A laboratory chiller needs an outer cover for its top and both sides. It comes off for service. Sizes are in mm: x to the right and y rearwards from the middle of the case, z up from the bench.

- Base and panel flanges bear on its inner sides at x ±108.5
- Front and rear panels: faces at y ±205, top edge z 373, upper corners rounded to 12
- M4 screws from each side at y ±195, z 40 and 350
- The chiller runs on 230 V: an earth lead plugs onto the cover under its top, at x 88, y 140
- Filler neck at x 70, y -133: 46 diameter, snap bead 47.4, collar 51 resting on a flat face
- Dust filter slides out to the right by hand: y -14 to 154, top at z 30.6
- Cooling air, 0.05 m³/s, enters under the case from the sides too
- Dripping water must stay out; wiped with ethanol
- Fill cap pushed on with 40 N
- At most 250 wide and 510 deep
- 2,000 a year

One sheet of 1.52 mm steel, bent into an inverted U, covers the top and both sides with no seam for water to enter. It is cut by laser, its two upper corners are rolled, and it is powder coated; 2,000 a year do not pay for a press tool.

The powder insulates the cover at the screws, so without an earth lead a fault inside could make it live. An angled steel tab of 6.3 x 0.8 mm is therefore welded under the top at x 88, y 140 before coating, and masked from the powder. Its blade reaches 10 mm below the sheet, and the lead plugs on from below.

The corners have an inside radius of 12.5 mm, which leaves an even 0.5 mm around the panels' upper corners. The top stays flat out to x 96, and the filler's collar reaches x 95.5, so it just seats. The neck's hole is 46.5 mm, which lets the bead catch by 0.45 mm all round.

The cover is 430 mm deep and stands 10 mm beyond each panel. Drips from its edge then fall clear of the panels' openings.

A notch low in each side is 190 mm wide and reaches z 31.5. On the right the filter passes with 11 mm to spare at each end and 0.9 mm above its seal. The left notch is a second way in for air.

CAD program (CadQuery, mm):

```python
"""Cover."""

import cadquery as cq

SIDES = (-1, 1)
THICK = 1.52
WIDTH, DEPTH, HEIGHT, COVER_BEND, SKIRT_Z, SKIRT_R = 220, 430, 375, 12.5, 18, 10
AIR_NOTCH_Y, AIR_NOTCH_Z = (-25, 165), 31.5
SCREW_Y, SCREW_Z = 195, (40, 350)
M4_HOLE = 4.8
FILLER = (70, -133)
NECK_D = 46
EARTH_TAB = (88, 140)
TAB_W, TAB_T, TAB_FOOT, TAB_H = 6.3, 0.8, 9, 10

COVER_SCREWS = [(e * SCREW_Y, z) for z in SCREW_Z for e in SIDES]


def folded(width, top, radius):
    """Block from the skirt's edge up to top, with its two long top edges rounded."""
    return (
        cq.Workplane("XY", origin=(0, 0, SKIRT_Z))
        .box(width, DEPTH, top - SKIRT_Z, centered=(True, True, False))
        .edges("|Y and >Z")
        .fillet(radius)
    )


cover = folded(WIDTH, HEIGHT, COVER_BEND + THICK).cut(
    folded(WIDTH - 2 * THICK, HEIGHT - THICK, COVER_BEND)
)
cover = cover.edges("|X").edges("<Z").fillet(SKIRT_R)

air_notch = (
    cq.Workplane("YZ")
    .center(sum(AIR_NOTCH_Y) / 2, 0)
    .rect(AIR_NOTCH_Y[1] - AIR_NOTCH_Y[0], 2 * AIR_NOTCH_Z)
    .extrude(WIDTH, both=True)
    .edges("|X")
    .fillet(2)
)
screw_holes = (
    cq.Workplane("YZ")
    .pushPoints(COVER_SCREWS)
    .circle(M4_HOLE / 2)
    .extrude(WIDTH, both=True)
)
filler_hole = (
    cq.Workplane("XY", origin=(*FILLER, HEIGHT))
    .circle((NECK_D + 0.5) / 2)
    .extrude(4, both=True)
)

# Welded on before coating and masked: the foot lies under the top, the blade hangs down.
earth_tab = (
    cq.Workplane("YZ", origin=(*EARTH_TAB, HEIGHT - THICK))
    .polyline([
        (-TAB_T / 2, 0), (TAB_FOOT, 0), (TAB_FOOT, -TAB_T),
        (TAB_T / 2, -TAB_T), (TAB_T / 2, -TAB_H), (-TAB_T / 2, -TAB_H),
    ])
    .close()
    .extrude(TAB_W / 2, both=True)
)

result = cover.cut(air_notch).cut(screw_holes).cut(filler_hole).union(earth_tab)
```
